A generator set burns 8 litres of diesel an hour and must run 7 hours on a tank that lies flat in its base, in a room 174 high above the tray's floor, from x = 40 to 715 behind the set's front and 353 to each side of the centre line. Two 30 wide steel straps at y = ±115 hold it down from front to back, side stops at x = 648 stand 702 apart, and two silencer bolts end at the room's ceiling at x = 160, y = 53 and 317. Its top takes a filler neck with a 49.6 spigot and 74 flange at (570, 300), a level sender in a grommet for a 44 hole at (570, 30), and pick-up and return in grommets for 20 holes at (600, -325) and (600, -265), the pick-up reaching 155 below the top; 1,200 are needed a year, for outdoor use up to 40 °C.

Seven hours at 8 l/h is 56 litres. The tank measures 640 x 672 x 168 with walls of 5 and holds about 65. The pick-up ends 168 - 5 - 155 = 8 above the inside floor, which leaves about 3 litres out of reach and 62 within it, enough for the 56.

It is rotationally moulded in HDPE: a closed hollow body in one piece, from a mould light enough for 1,200 a year. HDPE doesn't rust, and a filler neck of the same plastic can be welded in. The four openings are cut afterwards in a jig.

Large flat faces would bulge under the fuel, so four beads, 44 wide and 6 deep, cross both top and bottom. The first lies at x = 160, where it doubles the clearance under the silencer bolts from 6 to 12. Behind the last bead the top stays flat, because flange and grommets need an even seat.

A tank of 668 x 700 would leave 1 to each side stop and 7 in the length of its room, straps included. Both are too little: a rotational moulding of this size varies by about 7 either way, HDPE grows by 3 from 20 to 40 °C, and diesel can swell it by 2%, another 14. So the tank measures 640 x 672. The designers of the side stops and straps are asked to leave these where they are and line them with soft nitrile foam, 15 thick at the stops and 14 at the straps' two ends; at its largest, about 663 x 695, the tank still leaves the foam 3 at each side and end.

The tank's flat top ends 324 from the centre line. To stay on it, the filler sits at y = 286 and the pick-up at y = -311, each 14 nearer the centre line than the brief has it, and the lead engineer is asked to agree to that. It brings the filler's cap to 2 from the radiator's arm, which rocks with the engine, so the arm's designer is asked to cut its lower edge back there to 95 above the tank's top, 12 higher than the cap. The supply hose must still come down at y = -325 and slant in to the pick-up from there, which is asked of its designer: 14 further in, it would rub on a bolt of the breather bottle. Outside corners are rounded by 12 to 14, so that the powder flows and the wall stays even.

The model, in build123d:

```python
"""Fuel tank. x runs back from the set's front, y from its centre line, and z up from the ground, 87 below the tray's floor."""

from math import radians, tan
from build123d import *

BASE_Z = 85
FLOOR_T = 2
FLOOR_Z = BASE_Z + FLOOR_T
TANK_X, TANK_HALF, TANK_TOP, TANK_WALL = (56, 696), 336, 255, 5  # leaves room for the moulding's spread, and for growth by warmth and fuel
TANK_R, TANK_BEADS, BEAD_W, BEAD_H = 12, (160, 270, 380, 490), 44, 6  # the first bead lies under the silencer's bolts
FILLER = (570, 286)  # its flange just stays on the flat, and so does the pick-up's grommet
SENDER = (570, 30)
ELBOWS = ((600, -311), (600, -265))  # pick-up and return
FILLER_HOLE, SENDER_D, ELBOW_D, BUSH_T = 50, 38, 14, 3
TANK_HOLES = [((*FILLER, TANK_TOP), FILLER_HOLE), ((*SENDER, TANK_TOP), SENDER_D + 2 * BUSH_T), *[((*p, TANK_TOP), ELBOW_D + 2 * BUSH_T) for p in ELBOWS]]
X, Y, Z = Vector(1, 0, 0), Vector(0, 1, 0), Vector(0, 0, 1)
CUT = Mode.SUBTRACT


def centred(size, mid=0):
    return mid - size / 2, mid + size / 2


def across(axis, at):
    """The sketch plane square to an axis: (y, z) across X, (x, z) across Y, (x, y) across Z."""
    return Plane.YZ.offset(at) if axis == X else Plane.XZ.offset(-at) if axis == Y else Plane.XY.offset(at)


def prism(axis, face, span, mode=Mode.ADD):
    extrude(across(axis, span[0]) * face, amount=span[1] - span[0], dir=axis, mode=mode)


def rounded(points, radii):
    """Edges along points, each corner rounded by its radius."""
    points = [Vector(p) for p in points]
    edges, last = [], points[0]
    for a, b, c, r in zip(points, points[1:], points[2:], radii):
        come, go = (b - a).normalized(), (c - b).normalized()
        back = r * tan(radians(come.get_angle(go)) / 2)
        edges.append(Edge.make_line(last, b - come * back))
        last = b + go * back
        if r:
            edges.append(Edge.make_tangent_arc(b - come * back, come, last))
    return [*edges, Edge.make_line(last, points[-1])]


def polygon(outline, r):
    """A face with corners of radius r."""
    start = (Vector(outline[0]) + Vector(outline[-1])) / 2
    return Face(Wire(rounded([start, *outline, start], [r] * len(outline))))


def rods(points, way, d, length, mode=Mode.ADD):
    """Round bosses, or holes, from each point along way."""
    with BuildSketch(*[Plane(origin=p, z_dir=way) for p in points]) as circles:
        Circle(d / 2)
    extrude(circles.sketch, amount=length, mode=mode)


def tank_body(inset):
    """The tank's outside, or the room inside a wall of that thickness. Beads run across top and bottom."""
    bead = [(-BEAD_W / 2, 0), (2 * BEAD_H - BEAD_W / 2, BEAD_H), (BEAD_W / 2 - 2 * BEAD_H, BEAD_H), (BEAD_W / 2, 0)]
    skin = [(TANK_X[0], 0), *[(x + u, v) for x in TANK_BEADS for u, v in bead], (TANK_X[1], 0)]
    with BuildSketch() as section:
        add(polygon([(x, FLOOR_Z + v) for x, v in skin] + [(x, TANK_TOP - v) for x, v in skin[::-1]], TANK_R + 2))
        if inset:
            offset(amount=-inset)
    with BuildPart() as body:
        prism(Y, section.sketch, centred(2 * (TANK_HALF - inset)))
        fillet([edge for side in body.faces().filter_by(Plane.XZ) for edge in side.edges()], TANK_R - inset)
    return body.part


outside, room = tank_body(0), tank_body(TANK_WALL)
with BuildPart() as tank:
    add(outside)
    add(room, mode=CUT)
    for place, d in TANK_HOLES:
        rods([place], -Z, d, TANK_WALL, CUT)

result = tank.part
```
